We need the intermediate shaft of a robot's forearm drive. It takes torque from one gear wheel and passes it to a large one.

Measure along the shaft from the outer face of its rear bearing. Both bearings are 10 x 26 x 8 mm, at 0 to 8 and 55 to 63. The driving wheel has a 12 mm bore in a 24 mm steel hub, sits between 9 and 32, and takes a 4 x 4 x 8 key centred at 18. The driven wheel has 112 teeth of module 1.25, profile shift -0.3, 18 mm wide from 34 to 52; its axis is 78.75 mm away, and the ratio must be 8:1.

At the peak the driven wheel turns with 130 N m. The shaft runs in oil, reverses constantly, and reaches 480 rpm. Play in the mesh must stay near 0.02 mm; it is set at assembly by turning the two eccentric bushes that carry the bearings. Build rate: 1,500 a year.

An 8:1 ratio to 112 teeth means 14 teeth here. Without profile shift so few would be undercut; +0.3 avoids that and matches the wheel's -0.3, so the centre distance stays 78.75 mm.

The teeth are cut into the shaft itself. Their root is only 15.1 mm across, so a separate pinion on a 12 mm shaft would have 1.6 mm of wall. They run from 32 to 53 mm, wider than the mating wheel at both ends.

At the peak the tooth force is 130 / 0.070 = 1,860 N, roughly 230 MPa at the tooth root. That calls for 16MnCr5: turned, hobbed, carburised, then ground on flanks and seats. The teeth end only 0.01 mm thin, to keep the play small.

The wheel's seat is 12.02 mm, a shrink fit that carries the torque, at the peak 130 / 8 = 16.3 N m. In a 12.00 mm bore it presses with about 130 MPa, which at a friction of 0.12 holds some 70 N m with the keyway taken off. The key is only a safeguard: alone, on 4 mm of straight flank that stands 1.5 mm into the wheel, it would bear about 450 MPa. The bearing seats are 10.01 mm. A 13 mm collar stops the front bearing just past the teeth.

CAD program (CadQuery, mm):

```python
"""Countershaft, along z. The outer face of its rear bearing, from which the brief measures, is at z = 58."""

import math
import cadquery as cq

PRESS = 0.02
SNUG = 0.01


def polar(radius, angle):
    return (radius * math.cos(math.radians(angle)), radius * math.sin(math.radians(angle)))


def tip_d(module, count, shift):
    return module * (count + 2 + 2 * shift)


KEY_WIDTH, KEY_LENGTH, KEY_SUNK = 4, 8, 2.5
START = 58
SPLIT = 66
GEAR_START, GEAR_END = 90, 111
GEAR_FLOOR = 113
END = 121
EDGE = 0.3
SET_PLAY = 0.02
MODULE, COUNT, SHIFT, THINNED = 1.25, 14, 0.3, SET_PLAY / 2
COUNTER_KEY = 76


def step(d, start, end, edges):
    """One cylindrical step of the shaft, its outside edges chamfered."""
    return (
        cq.Workplane("XY", origin=(0, 0, start))
        .circle(d / 2)
        .extrude(end - start)
        .edges(edges)
        .chamfer(EDGE)
    )


def flank(module, count, shift, backlash):
    """One side of an involute tooth gap that lies along x: its root, then three points up to beyond the tip.

    Each point is a radius and an angle.
    """
    pitch, angle = module * count / 2, math.radians(20)
    base, root, top = pitch * math.cos(angle), pitch + module * (shift - 1.25), pitch + module * (shift + 1.1)

    def half_gap(r):
        roll = math.acos(min(base / r, 1))
        return math.degrees((math.pi / 2 - 2 * shift * math.tan(angle) + backlash / module) / count - math.tan(angle) + angle + math.tan(roll) - roll)

    low = max(base, root + 0.1 * module)
    return [(r, half_gap(r)) for r in (root, low, (low + top) / 2, top)]


def spur(module, count, start, end, shift, thinned):
    """Spur teeth, the first on +x."""
    side = flank(module, count, shift, thinned)
    outline = cq.Workplane("XY", origin=(0, 0, start))
    for k in range(count):
        middle = (k + 0.5) * 360 / count
        root, low, mid, top = [polar(r, middle - a) for r, a in side]
        outline = outline.lineTo(*top) if k else outline.moveTo(*top)
        outline = outline.threePointArc(mid, low).lineTo(*root)
        root, low, mid, top = [polar(r, middle + a) for r, a in side]
        outline = outline.lineTo(*root).lineTo(*low).threePointArc(mid, top)
    return outline.close().extrude(end - start)


gear = step(tip_d(MODULE, COUNT, SHIFT), GEAR_START, GEAR_END, "%CIRCLE").intersect(
    spur(MODULE, COUNT, GEAR_START, GEAR_END, SHIFT, THINNED)
)

keyseat = (
    cq.Workplane("YZ", origin=(12 / 2 - KEY_SUNK, 0, COUNTER_KEY))
    .slot2D(KEY_LENGTH, KEY_WIDTH, 90)
    .extrude(KEY_SUNK + 0.5)
)

result = (
    step(10 + SNUG, START, SPLIT, "<Z")
    .union(step(12 + PRESS, SPLIT, GEAR_START, "<Z"))
    .union(gear)
    .union(step(13, GEAR_END, GEAR_FLOOR, ">Z"))
    .union(step(10 + SNUG, GEAR_FLOOR, END, ">Z"))
    .cut(keyseat)
)
```
